Satellite receivers on a survey aircraft stand on short masts, away from the supply leads. This part fixes a mast to the deck.

Datum: the point where the mast's axis meets the deck.
- Mast: carbon tube, 10 mm outside and 8 mm inside, glued in. It leans 15 degrees from vertical, and its end lies 3 mm up its axis.
- Deck: flat, with M3 bolts 12 mm to each side of the datum, on a line square to the lean. Their heads are 5.7 mm across and are tightened from above.
- A receiver's cable comes up through an 8 mm hole in the deck at the datum and on into the mast.
- Load: a 22 g receiver 81 mm up, and careless hands.
- 100 a year, outdoors.

A leaning socket on a flat base would need an angled set-up on a mill. Printed in PA12 it needs none, and the loads are small.

The base is 4.5 mm thick: a disc of 9 mm radius with an ear at each bolt. From it rises a slightly tapered barrel along the mast's axis, 15 mm across at the foot and 13 mm at the top. The wider foot puts the most material where a knock on the mast bends it most, and still leaves more than 1 mm to the bolt heads.

The socket is 10.3 mm wide, which gives the glue a gap and allows for print tolerance. It holds 15 mm of tube, one and a half diameters, and has a lead-in at its mouth. The tube lands on a floor 3 mm up the axis, and an 8 mm hole through that floor continues the cable's way from deck to mast.

The part in FreeCAD (millimetres):

```python
"""Mast foot."""

import math
import FreeCAD as App
import Part
from FreeCAD import Vector

CLEAR = {2: 2.4, 2.5: 2.9, 3: 3.4, 4: 4.5}
LEAD_IN = 0.5
TUBE_WALL = 1
MAST_LEAN = 15
MAST_D = 10
MAST_START = 3
MAST_BOLTS = (-12, 12)
FOOT_T = 4.5
PRINT_PLAY = 0.3
MAST_WAY = MAST_D - 2 * TUBE_WALL


def belt(*wheels):
    """The face inside a belt led anticlockwise round (x, y, radius) wheels; radius 0 is a corner."""
    runs = []
    for (x0, y0, r0), (x1, y1, r1) in zip(wheels, wheels[1:] + wheels[:1]):
        out = math.atan2(y1 - y0, x1 - x0) - math.acos((r0 - r1) / math.hypot(x1 - x0, y1 - y0))
        n = Vector(math.cos(out), math.sin(out), 0)
        runs.append((Vector(x0, y0, 0) + n * r0, Vector(x1, y1, 0) + n * r1, out))
    edges = []
    for (a, b, out), (c, _, out_next), (x, y, r) in zip(runs, runs[1:] + runs[:1], wheels[1:] + wheels[:1]):
        edges.append(Part.LineSegment(a, b).toShape())
        if r:
            middle = out + (out_next - out) % (2 * math.pi) / 2
            m = Vector(x + r * math.cos(middle), y + r * math.sin(middle), 0)
            edges.append(Part.Arc(b, m, c).toShape())
    return Part.Face(Part.Wire(edges))


def seat(diameter, depth, top):
    """A bore with its lead-in, going down from height top."""
    bore = Part.makeCylinder(diameter / 2, depth, Vector(0, 0, top - depth))
    lead_in = Part.makeCone(diameter / 2, diameter / 2 + LEAD_IN, LEAD_IN, Vector(0, 0, top - LEAD_IN))
    return bore.fuse(lead_in)


MAST_AXIS = App.Placement(Vector(0, 0, 0), App.Rotation(Vector(1, 0, 0), MAST_LEAN))

foot = belt((MAST_BOLTS[0], 0, 4.5), (0, 0, 9), (MAST_BOLTS[1], 0, 4.5), (0, 0, 9)).extrude(Vector(0, 0, FOOT_T))
socket = Part.makeCone(7.5, 6.5, 16, Vector(0, 0, 2))
foot = foot.fuse(socket.transformed(MAST_AXIS.toMatrix())).removeSplitter()
foot = foot.cut(seat(MAST_D + PRINT_PLAY, 18 - MAST_START, 18).transformed(MAST_AXIS.toMatrix()))
foot = foot.cut(Part.makeCylinder(MAST_WAY / 2, 5))
for x in MAST_BOLTS:
    foot = foot.cut(Part.makeCylinder(CLEAR[3] / 2, FOOT_T + 2, Vector(x, 0, -1)))

result = foot.removeSplitter()
Part.show(result)
```
